- Closes the top of a soap pump's barrel, guides the sliding stem and stops it at the top. Datum: the barrel's rim, depths down.
- Barrel, in PP: rim 17.6 mm outside, with an 18.4 mm bead from depth 1.2 to 2.8 that ramps back to the rim at 3.2. A wider flange begins at depth 5. Inside, 15.5 mm narrowing to 14.6 mm at depth 12.5.
- Stem: 10 mm across at its collar and narrowing 0.5 degrees a side upward. The 11.8 mm collar must stop at depth 12.5.
- Air has to get in and out above the piston.
- The moving head leaves 23.8 mm across, and 2.5 mm above the rim.
- Upward load: 14 N always, about 50 N when the pump is pulled out.
- Goes on by a push, with no tools. 200,000 a year.

A thread would need an unscrewing core, and a 50 N load doesn't call for one, so the cap snaps on. It is a PP moulding, 21 mm across, with a skirt over the barrel's rim. Three lugs, 40 degrees wide each, catch the bead by 0.35 mm. They lead in at 18 degrees and hold on a 45 degree ramp. A square ledge would hold better but wouldn't strip off a plain core. I expect them to hold about 250 N, still to be tested.

The bush is 14 mm long, from 1.5 mm above the rim down to the stop, to keep the stem upright. Its hole follows the stem's taper with 0.1 mm a side at rest, and this play is also the air vent. The bush wall is 1.1 mm, which clears the barrel's bore and leaves a ring for the collar to meet.

The part in FreeCAD (millimetres):

```python
"""Barrel cap. Snaps over the barrel's rim. Its bush guides the stem and is the upper stop; the play round the stem is the vent.

The origin is the middle of the bush's underside, at depth 12.5, and Z points up; the barrel's rim is at Z 12.5.
"""

from math import radians, tan
import FreeCAD as App
import Part
from FreeCAD import Vector

DRAFT = 0.5
PLAY = 0.2  # running and slip fits, on the diameter
EDGE = 0.4  # lead-in chamfers
LIP_T = 1.5
RIM_D = 17.6
RIM_H = 6.5
BEAD = 0.4
BEAD_DOWN = 2.8
COVER_D, BUSH_L, BUSH_WALL, LUGS, LUG_ARC = 21, 14, 1.1, 3, 40
STEM_D = 10


def lean(length, angle=DRAFT):
    """How far a drafted wall moves over this length."""
    return length * tan(radians(angle))


def turn(profile, angle):
    """Revolve a closed profile of (radius, height) points about Z, from the XZ plane."""
    points = [Vector(r, 0, z) for r, z in profile]
    face = Part.Face(Part.makePolygon(points + points[:1]))
    return face.revolve(Vector(0, 0, 0), Vector(0, 0, 1), angle)


hole, under, catch = (STEM_D + PLAY) / 2, BUSH_L - LIP_T, RIM_D / 2 + PLAY / 4
wall, bead, hem = catch + BEAD, under - BEAD_DOWN + PLAY / 4, under - RIM_H + LIP_T + EDGE
cap = turn([
    (hole + EDGE / 2, 0), (hole + BUSH_WALL, 0), (hole + BUSH_WALL + lean(under), under),
    (wall, under), (wall + lean(under - hem, 1), hem), (COVER_D / 2, hem), (COVER_D / 2 - lean(RIM_H, 1), BUSH_L),
    (hole - lean(BUSH_L), BUSH_L), (hole, EDGE),
], 360)

# Lugs, ramped both ways: they lead in at 18 degrees and hold at 45
lug = turn([
    (wall + PLAY, bead + PLAY), (catch, bead - BEAD), (catch, bead - 1.5 * BEAD), (wall, hem), (wall + PLAY, hem),
], LUG_ARC)
lugs = [lug.rotated(Vector(0, 0, 0), Vector(0, 0, 1), 360 * i / LUGS) for i in range(LUGS)]

result = cap.multiFuse(lugs).removeSplitter()
Part.show(result)
```
